- Joins a folding rear arm of a spraying drone to its frame corner; 4,000 a year, left and right.
- Datum: joint centre, 252 mm from the aircraft's centre line. The joint faces outboard, swept 39° back.
- Frame: rail's outer face 176 mm from the centre line; beam's outer face 34 mm amidships of the datum. The beam ends 146 mm from the centre line, short of the rail; this part also ties the two together.
- Beam holes: M6 at 108 and 138 mm from the centre line, 17 mm above and below; 10 mm dowels at 123 mm, 18 mm above and below.
- Rail: four M6 screws come from inside, 107 ± 23.5 mm amidships, 8.6 mm above and below.
- Arm: 10 mm hinge pin, 75 mm under its head, 42 mm to the amidships side in the joint face. Its tongue and springs fill 62 mm of height.
- Latch stud: 10 mm head, M6 end with nut, 38.6 mm to the other side, 12 mm behind the face. The hook that grips it is 15.6 mm high.
- The arm folds 132° and must stop there.
- Load: 340 N upward, 636 mm out along the arm.
- A 14 mm loom and 12 mm hose pass from arm to frame. Outdoors, fertiliser.

The joint sees 340 x 0.636 = 216 N m, and cables must run through its middle, so I make a hollow block, 58 x 77 mm at the joint face with 3.5 mm walls there. Die-cast A380 gives block, lugs and flanges in one shot; the fork, pin bore and dowel holes are then machined.

Two 6 mm wings embrace the frame corner. The dowels, 36 mm apart, take about 5.9 kN each from the roll moment: 98 MPa on the wing. The fork's lugs are 6.5 mm thick; with the pin carrying the whole moment they bear 3.2 kN, or 49 MPa. A horn beside the pin stops the folded arm.

A window about 51 mm high in the side away from the pin lets loom and hose turn into the frame. A bridge left in front of it carries the two latch ears. Apart from the latch stud's hole it is symmetric about mid-height, so one part, turned over, serves both sides. The sharp corner between block and wing is its weak spot and needs a load test.

The part in build123d (millimetres):

```python
"""Rear hinge root. Origin at the joint's centre; x points out along the swept arm, y toward the hinge pin, z up on the right-hand side."""

from collections import namedtuple
from math import cos, radians, sin, tan
from build123d import *

PITCH = 7
End = namedtuple("End", "x y z turn sweep arm fold bolts rake")  # joint face, sweep of the arm, joint to rotor, fold, rail screws amidships of the joint, slant of their diagonals (set by the landing leg that shares these screws)
LEG_RAKE = 27
REAR = End(252, -294, 437, 0, 39, 636, 132, 107, LEG_RAKE - PITCH)
RAIL_X = 156
RAIL_W = 20
BEAM_Y = 34
WING, WING_H, WING_END, WING_SCREWS_X, WING_SCREWS_Z = 6, 56, 98, (108, 138), 17
RAIL_BOLT_R = 25
WING_PAST = 33
SHEAR_PIN_D = 10
SHEAR_PIN_X = 123
SHEAR_PIN_Z = 18
DRAFT, GATE_LAND = 0.7, 0.7
BLOCK_W = 58
BLOCK_H = 77
BLOCK_WALL = 3.5
PIN_Y = 42
PIN_D = 10
PIN_L = 75
LUG_R = 12
FORK_SIDE = 29.4
FORK_R = 3
FORK = 31
FORK_DEPTH = -11
LATCH_Y = -38
KEEPER_X = -12
BRIDGE = 32
KEEPER_THROW = 0.6
KEEPER_HEAD = 10
KEEPER_STUD = 6
KEEPER_SEAT = 8.6
KEEPER_NUT = -13.5
ADD = Mode.ADD
CUT = Mode.SUBTRACT
X, Y, Z = Vector(1, 0, 0), Vector(0, 1, 0), Vector(0, 0, 1)
BOTH = (1, -1)
THREAD_PITCH = {3: 0.5, 4: 0.7, 5: 0.8, 6: 1, 8: 1.25, 12: 1.5}
Bore = namedtuple("Bore", "at along d depth kind", defaults=["drill"])  # kind: drill, flat, ream, tap, blind tap


def slope(angle):
    return tan(radians(angle))


def polar(r, angle):
    return r * cos(radians(angle)), r * sin(radians(angle))


def point(frame, *p):
    return (frame * Pos(*p)).position


def way(frame, *v):
    return point(frame, *v) - frame.position


def outline(corners):
    """A polygon; a third number rounds that corner."""
    with BuildSketch(mode=Mode.PRIVATE) as sketch:
        flat = [c[:2] for c in corners]
        turn = sum(a[0] * b[1] - a[1] * b[0] for a, b in zip(flat, flat[1:] + flat[:1]))
        Polygon(*(flat if turn > 0 else flat[::-1]), align=None)
        for x, y, r in (c for c in corners if len(c) == 3):
            fillet(sketch.vertices().sort_by_distance((x, y, 0))[0], r)
    return sketch.face()


def oblong(x0, x1, y0, y1, r=0):
    return outline([(x, y, r) if r else (x, y) for x, y in ((x0, y0), (x1, y0), (x1, y1), (x0, y1))])


def centred(w, h, r=0):
    return oblong(-w / 2, w / 2, -h / 2, h / 2, r)


def prism(face, z0, z1, draft=0, on=Plane.XY):
    """The face extruded from z0 to z1 over a plane, narrowing by the draft as it goes."""
    solid = Solid.extrude(face, Z * abs(z1 - z0))
    if draft:
        solid = solid.draft([f for f in solid.faces() if abs(f.normal_at().Z) < 0.5], Plane.XY, draft)
    return on.location * Pos(0, 0, z0) * (solid if z1 > z0 else solid.mirror(Plane.XY))


def pad(face, z0, z1, draft=0, on=Plane.XY, mode=ADD):
    add(prism(face, z0, z1, draft, on), mode=mode)


def cone(at, along, d, length, draft=0):
    on = Plane(Vector(at), z_dir=Vector(along))
    return Solid.make_cone(d / 2, d / 2 - length * slope(draft), length, on) if draft else Solid.make_cylinder(d / 2, length, on)


def revolved(profile, at=Pos()):
    return at * Solid.revolve(Plane.XZ * outline(profile), 360, Axis.Z)


def turned(profile, at=Pos(), mode=ADD):
    add(revolved(profile, at), mode=mode)


def crossed(plan, side):
    """What a plan (x, y) and a side view (x, z) have in common."""
    return prism(plan, -200, 200) & prism(side, -200, 200, on=Plane.XZ)


def drilled(bores):
    for at, along, d, depth, kind in bores:
        r, core = d / 2, (d - THREAD_PITCH.get(d, 0)) / 2
        tip = {"drill": [(0, depth + 0.6 * r)], "blind tap": [(core, depth), (core, depth + d / 2), (0, depth + d / 2 + 0.6 * core)]}.get(kind, [(0, depth)])
        turned([(0, 0), (r, 0), (r, depth), *tip], Plane(Vector(at), z_dir=Vector(along)).location, CUT)


def corner(end):
    return Pos(end.x, 0, 0) * Rot(0, 0, -end.sweep)


def rail_bolts(end):
    y, z = polar(RAIL_BOLT_R, end.rake)
    return [(end.bolts + a * y, b * z) for a in BOTH for b in BOTH]


def root_plan(end, corners):
    """An outline given square to the frame, as the hinge root has it."""
    return corner(end).inverse() * outline(corners)


def root_angle(end, grow=0):
    """The frame's corner, which the root's two wings embrace."""
    x, y = RAIL_X + RAIL_W + grow, BEAM_Y - grow
    return prism(root_plan(end, [(x, y), (x, 500), (-300, 500), (-300, y)]), -100, 100)


def root_window(end):
    """The opening through which cables and hose pass into the frame."""
    return prism(oblong(-125, 3 - BRIDGE, -28, 28, 6), 150, 23, 1.2, Plane.XZ) - root_angle(end, WING)


def root_casting(end):
    x, y, reach, lean = RAIL_X + RAIL_W, BEAM_Y, end.bolts + WING_PAST, slope(DRAFT)
    flank = PIN_Y - BLOCK_W / 2
    horn = Vector(0, PIN_Y) + Vector(polar(flank + 14 * lean, end.fold - 90)) + Vector(polar(14, end.fold))  # stops the folded arm
    with BuildPart() as root:
        pad(centred(BLOCK_W + 260 * lean, BLOCK_H + 260 * lean, 5), -130, 0, DRAFT, Plane.YZ)
        add(root_angle(end), mode=CUT)
        wings = root_plan(end, [(x, y), (x, reach), (x + WING, reach), (x + WING, y - WING), (WING_END, y - WING), (WING_END, y)])
        wings = (wings & oblong(-300, 0, wings.bounding_box().min.Y + GATE_LAND, 300)).face()
        add(crossed(wings, outline([(0, -WING_H / 2), (0, WING_H / 2), (-190, WING_H / 2 + 190 * lean), (-190, -WING_H / 2 - 190 * lean)])))
        lug = prism(outline([(0, 24), (0, PIN_Y), (7, PIN_Y + 9), (horn.X, horn.Y), (-10, horn.Y - 0.5, 6), (-62, 24)]), 25, 45) + cone((0, PIN_Y, 25), Z, 2 * LUG_R, 20)
        lug = lug.split(Plane((0, PIN_Y, PIN_L / 2 + 0.5), z_dir=(lean, lean, 1)), Keep.BOTTOM).split(Plane((0, PIN_Y, FORK - 0.5), z_dir=(lean, lean, -1)), Keep.BOTTOM)
        ear = crossed(outline([(0, -27), (0, -36), (-5, LATCH_Y - 10, 8), (-BRIDGE - 2, LATCH_Y - 10.5), (-BRIDGE - 2, -27)]), outline([(0, 8.5), (0, 13.9), (-BRIDGE - 2, 14.3), (-BRIDGE - 2, 8.1)]))
        add([lug, lug.mirror(Plane.XY), ear, ear.mirror(Plane.XY)])
        add(prism(centred(BLOCK_W - 2 * BLOCK_WALL, BLOCK_H - 2 * BLOCK_WALL, 4), 0, -130, DRAFT, Plane.YZ) - root_angle(end, WING), mode=CUT)
        add(root_window(end), mode=CUT)
    return root.part


def root_bores(end):
    to_root = corner(end).inverse()
    bores = [Bore((0, PIN_Y, s * (PIN_L / 2 + 1)), Z * -s, 18, 1, "flat") for s in BOTH]
    bores += [Bore((0, PIN_Y, PIN_L / 2), -Z, PIN_D, PIN_L + 2, "ream")]
    keeper = (KEEPER_X, LATCH_Y - KEEPER_THROW)
    bores += [Bore((*keeper, 15), -Z, KEEPER_HEAD + 0.1, 15 + KEEPER_SEAT, "flat"), Bore((*keeper, -KEEPER_SEAT), -Z, KEEPER_STUD + 0.1, 7, "flat"), Bore((*keeper, KEEPER_NUT - 1.5), Z, 13, 1.5, "flat")]
    bores += [Bore(point(to_root, x, BEAM_Y - WING, s * WING_SCREWS_Z), way(to_root, Y), 6.6, WING + 1) for x in WING_SCREWS_X for s in BOTH]
    bores += [Bore(point(to_root, SHEAR_PIN_X, BEAM_Y - WING, s * SHEAR_PIN_Z), way(to_root, Y), SHEAR_PIN_D, WING + 2, "ream") for s in BOTH]
    return bores + [Bore(point(to_root, RAIL_X + RAIL_W, y, z), way(to_root, X), 6, WING + 4, "blind tap") for y, z in rail_bolts(end)]


end = REAR

with BuildPart() as root:
    add(root_casting(end))
    pad(oblong(FORK_SIDE, 80, -FORK, FORK, FORK_R), FORK_DEPTH, 20, on=Plane.YZ, mode=CUT)
    drilled(root_bores(end))

result = root.part
```
